- Draws the two jaws of a laboratory clamp together. Datum: the centre of its eye.
- The eye turns on a 4 mm pin in a slot 5.6 mm wide, with 5 mm of room round the pin's centre.
- The bolt passes through a slot 5.6 mm wide in the other jaw, where an M5 × 0.8 nut bears. The nut's seat is 32.5 mm from the eye when the clamp is shut and 57.6 mm when it is wide open. The nut's thread begins 3.3 mm before the seat's centre and ends 10 mm beyond it.
- A washer with a 5.3 mm bore and a spring slide onto the bolt from its free end.
- Tension up to 1,000 N, when a hand overtightens the nut.
- Wiped with water and ethanol; 20,000 a year.

An eye on a long thread could be turned or bent from wire, but at 20,000 a year cold heading wastes little and leaves the eye solid. I start from 4.5 mm C10C wire, which is the right size to roll up to M5.

The head is an 8 mm ball trimmed to two flats 5 mm apart, which fits the slot with 0.6 mm to spare. It takes about 17 mm of wire, 3.7 diameters, so it is gathered in two blows. A 4.1 mm hole turns freely on the pin. Beside it some 16 mm² of steel is left, so 1,000 N gives about 60 MPa.

The bolt is 62 mm long from the eye's centre, and its last 36 mm is for the thread. Shut, the nut reaches in to 29.2 mm, and the thread starts at 26. Wide open, nearly 8 mm of the nut is still engaged. The 0.6 mm chamfer starts nut, washer and spring. Zinc plating keeps off rust.

CAD program (build123d, mm):

```python
"""Swing bolt. Along z from the centre of its eye, a ball with two flats; the eye's hole lies along y."""

from build123d import *

BOLT_D = 5
BOLT_WIRE = 4.5
BOLT_L = 62
BOLT_THREAD = 36
EYE_D = 8
EYE_T = 5
EYE_HOLE = 4.1
BOLT_CHAMFER = 0.6
BOTTOM = (Align.CENTER, Align.CENTER, Align.MIN)
TOP = (Align.CENTER, Align.CENTER, Align.MAX)

with BuildPart() as bolt:
    Sphere(EYE_D / 2)
    Box(2 * EYE_D, EYE_T, 2 * EYE_D, mode=Mode.INTERSECT)
    Cylinder(BOLT_WIRE / 2, BOLT_L - BOLT_THREAD, align=BOTTOM)
    with Locations((0, 0, BOLT_L)):
        Cylinder(BOLT_D / 2, BOLT_THREAD, align=TOP)  # M5
    chamfer(bolt.edges().sort_by(Axis.Z)[-1], BOLT_CHAMFER)
    with Locations(Plane.XZ):
        Hole(EYE_HOLE / 2)

result = bolt.part
```
